Some yacht owners drive their sheets by a short wire link instead of a long arm. This fitting goes on the servo's output shaft for them, 20,000 a year. Heights are from the foot of the shaft's spline.
- Shaft: 25-tooth spline, 5.9 mm over the tips and 5.3 at the roots, 3.5 long. An M2.6 thread in its end, 6 deep, takes a screw with a head 5.2 across and 1.6 high.
- Links: 1.5 mm wire. Over the servo's 140° swing they need strokes of about 14 and about 16 mm.
- Load: the servo stalls at 1.08 N m, and all of it may go through one link.
- Below: the case ends 0.3 mm under the spline's foot, in a face 11 mm across. An open seal gland there, 8.6 mm wide, should be covered.
- Nothing may reach beyond 12 mm from the axis or above 11 mm.
- Used outdoors in sun and salt water.

Holes 7.6 and 8.4 mm from the axis give strokes of 14.3 and 15.8 mm over 140°. I use a disc 21.2 mm across with four holes at the first radius and eight at the second, so that a link can leave in any direction.

At 7.6 mm stall pulls with 142 N. On a 1.5 mm wire in a 2.2 mm disc that is 43 MPa, so the material is nylon with 30% glass. It doesn't rust, and it moulds over a splined core without any cutting. The holes are 1.6 mm.

The socket takes the full 3.5 mm of spline. Its teeth bear with less than 20 MPa at stall, and the hub leaves about 1.5 mm of wall round them. At its foot the hub is 8.8 mm across, just wider than the gland's 8.6 mm bore. A 1 mm web over the socket takes the screw, whose head sits in a 6.1 mm well. A 0.6 mm fillet joins hub and disc.

CAD program (CadQuery, mm):

```python
"""Horn."""

import math
import cadquery as cq

CREASE_R = 0.25
LEAD_IN = 0.3
TAPER = 0.1  # draft of a short moulded hub or bore, on the radius
SPLINE_TEETH, SPLINE_D, SPLINE_ROOT_D = 25, 5.9, 5.3  # the standard 25-tooth servo spline
NEUTRAL = 90
SPLINE_L = 3.5
HORN_D, HORN_T, HORN_H, HORN_ANGLE = 21.2, 2.2, 5.4, 6
HORN_HUB_D, HORN_HUB_R, HORN_WEB, HORN_SCREW_CLEAR = 9, 0.6, 1, 2.8
HORN_CONE_D, HORN_RING_D, HORN_RING_H, HORN_WELL_D = 9.2, 7.1, 0.5, 6.1
HORN_HOLE_D, HORN_INNER_R, HORN_OUTER_R, HORN_HOLE_SPREAD = 1.6, 7.6, 8.4, 25
MARK_R, MARK_L, MARK_W, MARK_H, MARK_RIB_W = 5.3, 2, 0.5, 0.2, 0.3


def slope(angle):
    return math.tan(math.radians(angle))


def polar(radius, angle):
    return radius * math.cos(math.radians(angle)), radius * math.sin(math.radians(angle))


def spline_corners():
    """The serration of shaft and horn, with a tooth on +x."""
    tooth = [(SPLINE_ROOT_D / 2, -0.42), (SPLINE_D / 2, -0.1), (SPLINE_D / 2, 0.1), (SPLINE_ROOT_D / 2, 0.42)]
    return [polar(r, 360 * (k + part) / SPLINE_TEETH) for k in range(SPLINE_TEETH) for r, part in tooth]


def index_rib():
    """The line of an index mark, where it runs up the cone to the ring."""
    return (
        cq.Workplane("XZ")
        .workplane(offset=-MARK_RIB_W / 2)
        .polyline([(HORN_RING_D / 2 - TAPER, HORN_H), (MARK_R, HORN_H), (MARK_R, HORN_H + MARK_H), (HORN_CONE_D / 2, HORN_H + MARK_H),
                   (HORN_RING_D / 2 + MARK_RIB_W, HORN_H + HORN_RING_H), (HORN_RING_D / 2 - TAPER, HORN_H + HORN_RING_H)])
        .close()
        .extrude(MARK_RIB_W)
    )


under, floor = HORN_H - HORN_T, SPLINE_L + HORN_WEB
profile = [(HORN_SCREW_CLEAR / 2, 0), (HORN_HUB_D / 2 - TAPER, 0), (HORN_HUB_D / 2, under), (HORN_D / 2 - HORN_T * slope(1), under),
           (HORN_D / 2, HORN_H), (HORN_CONE_D / 2, HORN_H), (HORN_RING_D / 2, HORN_H + HORN_RING_H), (HORN_WELL_D / 2, HORN_H + HORN_RING_H),
           (HORN_WELL_D / 2 - TAPER, floor), (HORN_SCREW_CLEAR / 2, floor)]
section = (
    cq.Sketch()
    .polygon([*profile, profile[0]])
    .vertices(cq.selectors.NearestToPointSelector((HORN_HUB_D / 2, under, 0)))
    .fillet(HORN_HUB_R)
    .reset()
    .vertices(cq.selectors.NearestToPointSelector((HORN_D / 2, under, 0)))
    .fillet(CREASE_R)
    .reset()
)
horn = cq.Workplane("XZ").placeSketch(section).revolve(360, (0, 0, 0), (0, 1, 0))

# index marks
marks = (
    cq.Workplane("XY", origin=(0, 0, HORN_H))
    .polarArray(MARK_R, 0, 360, 4)
    .slot2D(MARK_L, MARK_W)
    .extrude(MARK_H)
)
horn = horn.union(marks)
for k in range(4):
    horn = horn.union(index_rib().rotate((0, 0, 0), (0, 0, 1), 90 * k))

for radius, start in ((HORN_INNER_R, 0), (HORN_OUTER_R, -HORN_HOLE_SPREAD), (HORN_OUTER_R, HORN_HOLE_SPREAD)):
    holes = (
        cq.Workplane("XY", origin=(0, 0, HORN_H))
        .polarArray(radius, start, 360, 4)
        .circle(HORN_HOLE_D / 2)
        .extrude(-HORN_T)
    )
    horn = horn.cut(holes)

# Socket for the 25-tooth spline
socket = (
    cq.Workplane("XY")
    .polyline(spline_corners())
    .close()
    .extrude(SPLINE_L)
    .rotate((0, 0, 0), (0, 0, 1), NEUTRAL - HORN_ANGLE)
)
lead_in = cq.Workplane(obj=cq.Solid.makeCone(SPLINE_D / 2 + TAPER, SPLINE_ROOT_D / 2 - TAPER, 2 * LEAD_IN))
horn = horn.cut(socket).cut(lead_in)

result = horn
```
